- One of two folding blades on a small drone's rotor, which turns anticlockwise seen from above.
- Datum: the blade's own pivot axis, 4.8 mm from the rotor's axis; z up from the motor's flat top.
- Pivot: a shoulder screw, 2.8 mm across and 3.9 long under a head 4 x 0.9. The blade must swing freely on it and be flung open by rotation.
- Lift for the pair: 0.59 N at 7,900 rpm, 1.1 N at 10,800 rpm and 1.5 N in a gust.
- The next rotor's axis is 133 mm away, with the same disc.
- It hits the ground in crashes, and the owner replaces it.
- 400,000 a year, before spares.

Crashes decide the material: nylon bends where a stiffer plastic snaps, and it moulds in a two-plate tool at this volume.

The tip lies 54.5 mm from the pivot, so the disc is 119 mm across and clears the next one by 14. Seen from above, the chord is widest, 14.4 mm, at 17 mm out, and narrows to 3.5 at the tip. Pitch falls from 22° there to 14°, because the outer part moves faster. The section is an aerofoil, 1.4 mm thick at the root and 0.7 at the tip. Behind its nose it keeps at least 0.6 mm, measured upright, to within 0.8 mm of the trailing edge. Where the chord is widest the tail slopes by 29°, so the wall itself is 0.6 x cos 29° = 0.52 mm there, which nylon still fills over so short a way.

The hub is 5.8 mm across with a 3 mm bore. Its seat for the screw's head lies at 3.7 mm, which leaves 0.2 mm of end play under the 3.9 mm shoulder.

At 10,800 rpm about 0.6 g at 27 mm from the rotor's axis pulls with 0.0006 x 0.027 x 1,131² = 21 N. Just outside the hub the neck has about 4.6 mm², so it sees about 5 MPa in tension. Lift bends it harder, as the pivot lets the blade swing but not flap: in a gust one blade's 0.75 N, about 33 mm beyond the neck, makes 25 N mm, and on a section modulus of about 0.7 mm³ that is some 35 MPa. The pull adds to this, as the blade droops toward its tip: about 20 N of it acts some 1.5 mm below the neck, which makes another 30 N mm the same way. A rigid blade would thus see 55 / 0.7 = 79 MPa, and moist nylon yields near 45. But the blade gives. The pull acts about 25 mm beyond the bend, so each degree that the blade rises takes off 20 x 25 x 0.0175 = 8.7 N mm. To bend its inner 7 mm by a degree, at about 0.8 mm⁴ and 1,200 MPa, takes only 1,200 x 0.8 / 7 x 0.0175 = 2.4 N mm. So it settles 55 / (8.7 + 2.4) = 5° higher, where the neck sees 5 x 2.4 = 12 N mm, or 17 MPa, and 22 with the tension. The neck holds, but only because the blade gives.

CAD program (build123d, mm):

```python
"""Blade anticlockwise."""

import functools
import math
from collections import namedtuple
from build123d import *

ADD = Mode.ADD
CUT = Mode.SUBTRACT
DRAFT = 1
Shouldered = namedtuple("Shouldered", "d long shoulder grip head high")  # thread, shoulder and head: diameter and length of each
BLADE = [(1.5, 2, -2, 3.3, 4, 1.4), (5, 2.9, -2.4, 3.1, 14, 1.4), (10, 6, -4.4, 2.5, 21, 1.3), (17, 8.4, -6, 1.9, 22, 1.2),
         (25, 7.9, -6.3, 1.4, 20, 1.1), (34, 6.2, -5.7, 1, 18, 1), (43, 4.1, -4.6, 0.6, 16, 0.9), (49.5, 2.4, -3.7, 0.4, 15, 0.8),
         (54.5, 0.6, -2.9, 0.3, 14, 0.7)]
CAMBER = 0.045  # a rotor lifts 0.59 N at 7,900 rpm in hover, and 1.1 N at 10,800 rpm
AEROFOIL = [(0.1, 0.8), (0.3, 1), (0.55, 0.9), (0.7, 0.75)]  # share of the chord from the nose, and of the thickness
BLADE_NOSE, BLADE_TAIL = 0.16, 0.25  # lands at the two edges
BLADE_LEAST, TAIL_RUN = 0.6, 0.8  # the wall that nylon fills reaches to within TAIL_RUN of the trailing edge
HUB_D = 5.8
HUB_HIGH = 4.7
BLADE_SCREW, BLADE_PLAY = Shouldered(d=1.6, long=1.7, shoulder=2.8, grip=3.9, head=4, high=0.9), 0.2


def slope(degrees):
    return math.tan(math.radians(degrees))


def outline(corners):
    """A sketch through corners (x, y) or (x, y, radius)."""
    points, ends = [Vector(*c[:2]) for c in corners], []
    for k, corner in enumerate(corners):
        p, radius = points[k], corner[2] if len(corner) > 2 else 0
        a, b = (points[k - 1] - p).normalized(), (points[(k + 1) % len(points)] - p).normalized()
        half = math.acos(a.dot(b)) / 2
        ends.append((p + a * (radius / math.tan(half)), p + (a + b).normalized() * (radius / math.sin(half) - radius), p + b * (radius / math.tan(half))))
    edges = []
    for (start, middle, end), following in zip(ends, ends[1:] + ends[:1]):
        if (end - start).length > 1e-6:
            edges.append(Edge.make_three_point_arc(start, middle, end))
        edges.append(Edge.make_line(end, following[0]))
    return Face(Wire(edges))


def pegs(places, d, z0, z1, mode=ADD, draft=DRAFT, on=Plane.XY):
    """Round bosses or holes, d across at z0, drawing in toward z1."""
    high = abs(z1 - z0)
    seats = [Plane(on.from_local_coords((x, y, z0)), on.x_dir, on.z_dir * (z1 - z0)) for x, y in places]
    add([Solid.make_cone(d / 2, d / 2 - high * slope(draft), high, s) if draft else Solid.make_cylinder(d / 2, high, s) for s in seats], mode=mode)


def lathe(profile, mode=ADD):
    """A profile (r, z) revolved about z."""
    return revolve(Plane.XZ * outline(profile), Axis.Z, mode=mode)


MIDDLE = [(0, 0)]


def blade_point(row, share, lift=0):
    """A point over the camber line of a blade's section, this share of the chord behind the nose."""
    u, lead, trail, z, pitch, _ = row
    v = lead + share * (trail - lead)
    return Vector(u, v, z + v * slope(pitch) + 4 * share * (1 - share) * CAMBER * (lead - trail) + lift)


def blade_section(row):
    """An aerofoil: round at the nose, thickest at a third of the chord and thin at the tail."""
    chord, most = row[1] - row[2], row[-1]
    stations = [(0, BLADE_NOSE), (0.03, most / 2), *((share, max(full * most, BLADE_LEAST)) for share, full in AEROFOIL),
                (1 - TAIL_RUN / chord, BLADE_LEAST), (1, BLADE_TAIL)]
    steps = [math.sqrt(share) for share, _ in stations]
    top, bottom = ([blade_point(row, share, way * thick / 2) for share, thick in stations] for way in (1, -1))
    return Face(Wire([Edge.make_spline(top, parameters=steps), Edge.make_line(top[-1], bottom[-1]),
                      Edge.make_spline(bottom, parameters=steps), Edge.make_line(bottom[0], top[0])]))


@functools.cache
def blade():
    """An anticlockwise blade: it lies along x and leads toward +y."""
    r, z = HUB_D / 2, BLADE[0][3]
    with BuildPart() as piece:
        loft([blade_section(row) for row in BLADE])
        lathe([(0, 0), (r - 0.06, 0), (r, z), (r - 0.02, HUB_HIGH - 0.2), (r - 0.2, HUB_HIGH), (0, HUB_HIGH)])
        pegs(MIDDLE, BLADE_SCREW.shoulder + BLADE_PLAY, 0, HUB_HIGH, CUT, 0)
        pegs(MIDDLE, BLADE_SCREW.head + 2 * BLADE_PLAY, BLADE_SCREW.grip - BLADE_PLAY, HUB_HIGH, CUT, 0)
    return piece.part


shape = blade()
hand = 1

with BuildPart() as piece:
    add(shape if hand > 0 else shape.mirror(Plane.XZ))

result = piece.part
```
